Two end walls keep 335 m of 7.2 mm cable on a winch drum. Each is clamped between the drum's barrel and a hub disc.

Interfaces, from the drum's axis:
- Barrel: 114.3 mm outside.
- Hub disc: 144 mm across, on the outer side.
- A 56 mm spigot passes through and centres the wall.
- Six M8 screws on a 90 mm circle, the first at 30°.
- A round tube rim, 300 mm inside and 320 outside, is welded round the edge.
- Full cable pack: 241 mm across.

Ten layers press outward on the wall. With a 35 kg probe and up to 22 kg of hanging cable they are wound at 560 N on the barrel, falling to 340 N at the outside, 450 N on average. 25 mm is free on the outer side. The winch works in rain and mud, and crews handle the wall directly. 400 a year.

The cable pack tries to push the wall outward like a dish, held only inside the 144 mm hub disc. The choice is thick plate or ribbed sheet. I take 4 mm 304, which needs no coating where cable rubs, with eight radial ribs pressed 3.5 mm outward.

The ribs run from 74 to 146 mm radius. They start 2 mm outside the hub disc, so it still clamps on flat sheet, and end short of the rim's weld. They stand outward because a rib on the cable's side would disturb the end turns. Stress at the disc's edge is estimated at 140 MPa, still to be tested.

All ribs are formed in one stroke in an oversize blank. Edge and holes are cut by laser afterwards, because each rib can draw the sheet in by up to 0.8 mm at its end. Crown and blend radii of 8 mm on the cable's side let the sheet draw without sharp bends.

The finished sheet is 299.8 mm across and drops into the rim with 0.1 mm all round. The centre hole is 56.2 mm and the screw holes 9 mm.

CAD program (FreeCAD, mm):

```python
"""Flange."""

import math
import FreeCAD as App
import Part
from FreeCAD import Vector

M8_CLEAR = 9
FLANGE_D = 320
FLANGE_T = 4  # 140 MPa at the hub disc's edge under ten layers wound at 450 N on average
HOOP_D = 10
SHEET_D = FLANGE_D - 2 * HOOP_D - 0.2
RIBS = 8
RIB_FROM = 84
RIB_TO = 136
RIB_H = 3.5
RIB_R = 8
RIB_BLEND = 8
HUB_BOLTS = 6
HUB_PCD = 90
HUB_SEAT = 56  # the spigot; the centre hole is cut 0.2 wider
X = Vector(1, 0, 0)
Z = Vector(0, 0, 1)


def polar(radius, degrees):
    a = math.radians(degrees)
    return Vector(radius * math.cos(a), radius * math.sin(a), 0)


def rib_width():
    """Half the width of a rib where it blends into the flange."""
    return math.sqrt((RIB_R + RIB_BLEND) ** 2 - (RIB_R + RIB_BLEND - RIB_H) ** 2)


def arc(centre, radius, start, end):
    """An arc in the YZ plane, its angles in degrees from +Y towards +Z."""
    points = []
    for degrees in (start, (start + end) / 2, end):
        p = polar(radius, degrees)
        points.append(centre + Vector(0, p.x, p.y))
    return Part.Arc(*points).toShape()


def face(edges):
    return Part.Face(Part.Wire(Part.sortEdges(edges)[0]))


def rib():
    """One pressed rib along X, one sheet thick."""
    w = rib_width()
    crown, blend = Vector(0, 0, RIB_H - RIB_R), Vector(0, w, RIB_BLEND)
    other_blend = Vector(0, -w, RIB_BLEND)
    lean = math.degrees(math.atan2(blend.z - crown.z, w))

    side = Part.makeLine(Vector(0, w, 0), Vector(0, w, FLANGE_T))
    other_side = Part.makeLine(Vector(0, -w, 0), Vector(0, -w, FLANGE_T))
    middle = Part.makeLine(Vector(0, 0, RIB_H), Vector(0, 0, RIB_H + FLANGE_T))
    half = [middle, side]
    whole = [side, other_side]
    for lift in (0, FLANGE_T):
        foot = arc(blend, RIB_BLEND - lift, 180 + lean, 270)
        half += [arc(crown, RIB_R + lift, lean, 90), foot]
        whole += [
            arc(crown, RIB_R + lift, lean, 180 - lean),
            foot,
            arc(other_blend, RIB_BLEND - lift, 270, 360 - lean),
        ]

    length = RIB_TO - RIB_FROM
    straight = face(whole).extrude(X * length)
    end = face(half).revolve(Vector(0, 0, 0), Z, 180)
    other_end = end.rotated(Vector(length / 2, 0, 0), Z, 180)
    return straight.multiFuse([end, other_end])


def slot():
    """The opening in the sheet that a rib fills."""
    w = rib_width()
    length = RIB_TO - RIB_FROM
    outline = Part.Wire([
        Part.makeLine(Vector(0, -w, 0), Vector(length, -w, 0)),
        Part.Arc(Vector(length, -w, 0), Vector(length + w, 0, 0), Vector(length, w, 0)).toShape(),
        Part.makeLine(Vector(length, w, 0), Vector(0, w, 0)),
        Part.Arc(Vector(0, w, 0), Vector(-w, 0, 0), Vector(0, -w, 0)).toShape(),
    ])
    return Part.Face(outline).extrude(Z * FLANGE_T)


def around(shape):
    """The shape at the start of every rib."""
    moved = shape.translated(X * RIB_FROM)
    return [moved.rotated(Vector(0, 0, 0), Z, k * 360 / RIBS) for k in range(RIBS)]


def ribbed_disc(d):
    disc = Part.makeCylinder(d / 2, FLANGE_T)
    disc = disc.cut(around(slot()))
    return disc.multiFuse(around(rib())).removeSplitter()


HUB_HOLES = [polar(HUB_PCD / 2, (k + 0.5) * 360 / HUB_BOLTS) for k in range(HUB_BOLTS)]


def hub_holes():
    holes = [Part.makeCylinder(HUB_SEAT / 2 + 0.1, FLANGE_T)]
    holes += [Part.makeCylinder(M8_CLEAR / 2, FLANGE_T, p) for p in HUB_HOLES]
    return holes


flange = ribbed_disc(SHEET_D).cut(hub_holes())

result = flange
Part.show(result)
```
